Wafers stand upright in a spinning cassette. At 300 rpm, while rinsing, their weight would lift them out whenever the rotor is upside down. This rod, inside a soft sleeve, runs along their upper edges and keeps them in.

- Position: parallel to the rotor's axis, 54 mm above it; lengths are from the disc's front face.
- Rear end: a seat in the disc, 8.1 mm wide and 3 mm deep.
- Front end: free, so that the sleeve can be pushed on after the rotor is polished. At speed the sleeved rod leans outward in a saddle at 134 to 137 mm. It must not pass the rotor's front, at 140 mm.
- Sleeve: plastic, 13 g, 11 mm outside, covering 5 to 139 mm. It must not creep off.
- Loads: at most 6 N from the wafers; its own mass at 3,000 rpm.
- Media: deionized water, hydrogen peroxide.
- Quantity: 200 a year.

Spin, not the wafers, loads this rod. Beyond the disc, rod and sleeve weigh 69 g, and at 3,000 rpm they pull outward with 0.069 × 314² × 0.054 = 367 N. Held in the disc and propped by the saddle, the rod bends most at the disc: 367 × 134 / 8 = 6,100 N·mm. On the 50 mm³ of an 8 mm section that is 122 N/mm², which 316L bar carries; creep of the sleeve would raise it, to be tested.

The rod is 142 mm long, with 3 mm in the disc's seat, where it is welded.  Bright bar needs only facing, chamfers of 0.5 mm and one groove.

The groove, 3 mm wide and 0.4 mm deep, locks the sleeve, which is pressed into it hot. It lies 22 mm from the disc, where the bending has fallen to about 1,800 N·mm. The 7.2 mm core there has 37 mm³ and sees about 48 N/mm², so the groove is not the weak point.

The part in build123d (millimetres):

```python
"""Retaining rod. Keeps the wafers in their slots. z = 0 is its rear end, in the disc's seat; the disc's front face lies at z = 3."""

from build123d import *

ROD_D = 8
ROD_SEAT = 3
RETAINER_L = 139
SLEEVE_D = 11
RETAINER_NECK_D = 7.2
SLEEVE_NECK = 3
SLEEVE_NECK_AT = 22
UP, DOWN = (Align.CENTER, Align.CENTER, Align.MIN), (Align.CENTER, Align.CENTER, Align.MAX)


def ring_groove(d, bore, width, *heights):
    """Round z, about these heights."""
    with Locations(*[(0, 0, z) for z in heights]):
        add(tube(d, bore, width, Align.CENTER), mode=Mode.SUBTRACT)


def tube(d, bore, length, align=DOWN, edge=0):
    with BuildPart() as ring:
        Cylinder(d / 2, length, align=align)
        Hole(bore / 2)
        if edge:
            chamfer(ring.edges().filter_by(GeomType.CIRCLE), edge)
    return ring.part


def pin(d, length, edge=0.5):
    """From z = 0 up."""
    with BuildPart() as rod:
        Cylinder(d / 2, length, align=UP)
        chamfer(rod.edges().filter_by(GeomType.CIRCLE), edge)
    return rod.part


with BuildPart() as rod:
    add(pin(ROD_D, ROD_SEAT + RETAINER_L))
    ring_groove(SLEEVE_D, RETAINER_NECK_D, SLEEVE_NECK, ROD_SEAT + SLEEVE_NECK_AT)

result = rod.part
```
